A robot's brake catches a steel star on the motor shaft. The star must slip under overload, squeezed between faces that turn with the shaft.

- Shaft: 17 mm, with two flats 16 mm apart.
- Star: hardened steel, 1 mm thick, hub 25 mm across, bore 17.2 mm.
- A wave spring presses with up to 310 N. It needs a flat, keyed face at each end, so each brake takes three of these parts.
- The slip torque to reach is at least 0.60 N m, with grease friction as low as 0.10.
- Each part may take up to 0.6 mm along the shaft. Nothing may reach beyond 13 mm radius.
- It slips rarely, but must not seize or score the star.
- 18,000 a year.

Bronze on hardened steel slips without seizing, even after long rest, so the washer is phosphor bronze, stamped from 0.5 mm strip and tumbled to take off the burr.

The outside is 25 mm, equal to the star's hub, so the whole face works. The star is gripped on two faces at a mean radius of about 10.6 mm. With the lowest friction that gives 2 × 0.10 × 310 × 0.0106 = 0.66 N m, just over what is asked. A 21 mm washer would give only 0.59 N m. The pressure is only 310 / 258 = 1.2 MPa.

The bore is round, 17.1 mm, with two flats 16.1 mm apart. The round centres the washer and the flats turn it with the shaft, so all slip happens against the star and none against the spring. Both sides are alike, and the same part serves in all three places.

CAD program (CadQuery, mm):

```python
"""Large friction washer."""

import cadquery as cq

KEY_PLAY = 0.1
CLUTCH_FLAT = 0.5
WASHER = 0.5

shaft = 17
clutch_rim = 4  # width of the friction faces


def shaft_hole(d, flat, play, height):
    """A bore on the rotor shaft: its round centres the piece, and its two flats turn it."""
    flats = cq.Workplane("XY").rect(d - 2 * flat + play, 2 * d).extrude(height)
    return cq.Workplane("XY").circle((d + play) / 2).extrude(height).intersect(flats)


washer = (
    cq.Workplane("XY")
    .circle(shaft / 2 + clutch_rim)
    .extrude(WASHER)
    .cut(shaft_hole(shaft, CLUTCH_FLAT, KEY_PLAY, WASHER))
)

result = washer
```
